20,000 drone motors a year need a shaft that carries the rotor's lift into the bearings. Heights count up from the motor's foot.

- Bearings: two 6005, bore 25 mm, at heights of 11 to 23 and 31.5 to 43.5, pressed on the shaft, with a spacer between their inner rings.
- Rotor cap: aluminium, bored for a 25 mm shaft, from 43.5 up to a recess 30.2 mm across with its floor at 57.4. The cap pulls the shaft upward. Motor torque goes from the cap straight into the propeller.
- Propeller: seats on the cap at 60.6, and is centred by a spigot 19 mm across and 2 mm long that enters the shaft.
- Below: a washer bears on the lower bearing's inner ring at a height of 11, held by three M4 screws on a 7.5 mm radius at about 3.1 kN each. The shaft must not touch this washer.
- Lift: 712 N. Spray reaches the top end. Keep it light.

Lift enters under a head and leaves through three screws, so the shaft works in tension. It is turned from 420 stainless bar, hardened to 48 HRC so that the bearing seats and threads keep their shape, and ground to 25.006 mm for a light press fit.

The head is 30 mm across and 3 mm high. The screws' 9.3 kN presses it on the aluminium cap with about 53 MPa, well below yield. Its top lies at 60.4, 0.2 mm under the propeller's seat, so the propeller rests on the cap alone. A shallow undercut below the head gives the grinding wheel a way out.

A 19 mm bore from the top locates the spigot. It runs 30 mm deep although the spigot needs 2 mm, which saves about 60 g. The wall that remains, 2.7 mm at the undercut, sees about 50 MPa.

The lower end stops at 11.5, half a millimetre above the washer, so the screws clamp the bearings and not the shaft.

CAD program (FreeCAD, mm):

```python
"""Shaft."""

import math

import FreeCAD as App
import Part
from FreeCAD import Vector

MOTOR_H = 60.6
SHAFT_D, SHAFT_HEAD_D, SHAFT_HEAD_H, SHAFT_BORE_DEPTH = 25, 30, 3, 30
BEARING_Z = (11, 31.5)
END_SCREW_R, END_SCREW_ANGLES = 7.5, (0, 120, 240)  # three screws carry the lift, so that no spin can undo them
SHAFT_Z, SHAFT_TOP = BEARING_Z[0] + 0.5, MOTOR_H - 0.2
SPIGOT_D = 19
TAP_DRILL = {2: 1.6, 3: 2.5, 4: 3.3, 5: 4.2, 6: 5, 8: 6.8}
END_HOLE = (10, 12.5)


def polar(radius, angle):
    return radius * math.cos(math.radians(angle)), radius * math.sin(math.radians(angle))


END_SCREWS = [polar(END_SCREW_R, a) for a in END_SCREW_ANGLES]


def turned(half_section):
    """The solid of a half section (radius, z) about the z axis."""
    points = [Vector(r, 0, z) for r, z in half_section]
    face = Part.Face(Part.makePolygon(points + points[:1]))
    body = face.revolve(Vector(0, 0, 0), Vector(0, 0, 1), 360)
    if body.Volume < 0:
        body.reverse()
    return body


def tapped(d, thread, drilled):
    """A blind tapped hole that goes down from z = 0."""
    core = TAP_DRILL[d] / 2
    return turned([(0, 0), (d / 2, 0), (d / 2, -thread), (core, -thread), (core, -drilled), (0, -drilled - core * math.tan(math.radians(20)))])


def from_below(points, z):
    return [App.Placement(Vector(x, y, z), App.Rotation(Vector(1, 0, 0), 180)) for x, y in points]


HEAD_Z = SHAFT_TOP - SHAFT_HEAD_H
SHAFT_SEAT_D = SHAFT_D + 0.006  # k5

seat = SHAFT_SEAT_D / 2
shaft = turned([(0, SHAFT_Z), (seat - 0.6, SHAFT_Z), (seat, SHAFT_Z + 0.6), (seat, HEAD_Z - 2), (seat - 0.3, HEAD_Z - 2), (seat - 0.3, HEAD_Z), (SHAFT_HEAD_D / 2, HEAD_Z), (SHAFT_HEAD_D / 2, SHAFT_TOP),
                (SPIGOT_D / 2 + 0.5, SHAFT_TOP), (SPIGOT_D / 2, SHAFT_TOP - 0.5), (SPIGOT_D / 2, SHAFT_TOP - SHAFT_BORE_DEPTH), (0, SHAFT_TOP - SHAFT_BORE_DEPTH)])
hole = tapped(4, *END_HOLE)
for place in from_below(END_SCREWS, SHAFT_Z):
    shaft = shaft.cut(hole.transformed(place.toMatrix()))

result = shaft
Part.show(result)
```
